The lower treads of a colon robot are toothed silicone loops without a cord, and they lie slack. This pulley drives one of them. Distances run along its axis from the robot's middle, in mm.

- Tread: 0.65 to 4.65. Teeth 0.8 high, 1.06 wide at the root and 0.76 at the tip, 2.16 apart on a neutral line 0.5 above the pulley's rim. One turn must move it 28.
- The tread has a central rib inside, 1.0 wide and 0.45 high, which must guide it sideways.
- Worm wheel: 7 to 9, hexagon hole 2.50 across flats, put on from the outer end.
- Fixed threaded pin, 1.194 over its crests.
- Walls at 0.4 and 9.25 take the thrust.
- 17 mNm in a jam, 114 rpm, in fluid without grease.
- 20 a year.

A travel of 28 mm a turn at 2.16 mm a tooth gives 13 grooves, and a rim 7.9 mm in diameter under the neutral line.

A slack tread that stretches would climb out of shallow grooves. These are 1.0 mm deep with flanks of only 10°. At the rim they are 1.35 mm wide, which leaves a tooth 0.29 mm of play to take up stretch. A track 1.1 mm wide and 1.1 mm deep runs round the middle of the rim and guides the rib with 0.05 mm on each side.

The pulley is turned from acetal, which runs on the pin without grease, and its grooves are milled. The 1.3 mm bore goes right through. Beyond the rim a 3.4 mm hub leads to a hexagon of 2.53 mm, on which the worm wheel is pressed.

Narrow bosses at both ends take the thrust with 0.1 mm of play each, so the rim never rubs on a wall.

The model, in build123d:

```python
"""Lower drive pulley."""

from math import pi, radians, sqrt, tan
from build123d import *

PITCH, PULLEY_TEETH, PITCH_LINE = 2.032, 13, 0.254
GROOVE_FLOOR, GROOVE_DEPTH, GROOVE_FLANK, GROOVE_R = 1, 1, 10, 0.41
PULLEY_R = PULLEY_TEETH * PITCH / pi / 2 - PITCH_LINE
TREAD_BACK = 1.2
TREAD_W = 4
TREAD_IN = 0.65
TREAD_R = PULLEY_R + TREAD_BACK
TRACK_W = 1.1
TRACK_DEPTH = GROOVE_DEPTH + 0.1
SLOT_IN = 0.4
END_PLAY = 0.1
EDGE = 0.15
HUB_IN = SLOT_IN + END_PLAY
THRUST_D, THRUST_L = 2.2, TREAD_IN - HUB_IN  # a boss at each end of a hub takes the thrust, so that no rim or tooth meets a wall
WHEEL_W = 2
WHEEL_IN = 7
WHEEL_END = WHEEL_IN + WHEEL_W + THRUST_L
HEX_AF, HEX_PRESS, HUB_D, HUB_BORE = 2.5, 0.03, 3.4, 1.3


def hub_outline(end, hexagon=None):
    """Half section of the hub, as (radius, distance along the axis): round, or with a step for a hexagon, between its two thrust bosses."""
    bore, boss, r, face = HUB_BORE / 2, THRUST_D / 2, HUB_D / 2, end - THRUST_L
    corner = (HEX_AF + HEX_PRESS) / sqrt(3)
    tail = [(r, hexagon), (corner, hexagon), (corner, end + boss - corner)] if hexagon else [(r, face), (boss + THRUST_L, face)]
    return [(bore, HUB_IN + EDGE), (bore + EDGE, HUB_IN), (boss, HUB_IN), (boss + THRUST_L, TREAD_IN), (r, TREAD_IN), *tail,
            (boss, end), (bore + EDGE, end), (bore, end - EDGE)]


def wheel_on_hub(teeth, start, width, end, hexagon=None):
    with BuildPart() as part:
        with BuildSketch(Plane.XZ):
            Polygon(*hub_outline(end, hexagon), align=None)
        revolve(axis=Axis.Z)
        with BuildSketch(Plane.XY.offset(start)):
            add(teeth)
            Circle(HUB_D / 2 - 0.2, mode=Mode.SUBTRACT)
        extrude(amount=width)
        if hexagon:
            with BuildSketch(Plane.XY.offset(hexagon)):
                Circle(HUB_D)
                RegularPolygon((HEX_AF + HEX_PRESS) / 2, 6, major_radius=False, mode=Mode.SUBTRACT)
            extrude(amount=end - hexagon, mode=Mode.SUBTRACT)
    return part.part


def pulley_groove():
    """A groove on the +y side of the rim, drawn on past it."""
    floor, high = PULLEY_R - GROOVE_DEPTH, GROOVE_DEPTH + 0.2
    mouth = GROOVE_FLOOR / 2 + high * tan(radians(GROOVE_FLANK))
    with BuildSketch() as groove:
        Polygon((-GROOVE_FLOOR / 2, floor), (GROOVE_FLOOR / 2, floor), (mouth, floor + high), (-mouth, floor + high), align=None)
        fillet(groove.vertices().group_by(Axis.Y)[0], GROOVE_R)
    return groove.sketch


end = WHEEL_END
hexagon = WHEEL_IN

groove = pulley_groove()
with BuildSketch() as rim:
    Circle(PULLEY_R)
    with PolarLocations(0, PULLEY_TEETH):
        add(groove, mode=Mode.SUBTRACT)
blank = wheel_on_hub(rim.sketch, TREAD_IN, TREAD_W, end, hexagon)
with BuildPart() as part:
    add(blank)
    # Track of the tread's guide rib
    with BuildSketch(Plane.XY.offset(TREAD_IN + TREAD_W / 2)):
        Circle(TREAD_R)
        Circle(PULLEY_R - TRACK_DEPTH, mode=Mode.SUBTRACT)
    extrude(amount=TRACK_W / 2, both=True, mode=Mode.SUBTRACT)

result = part.part
```
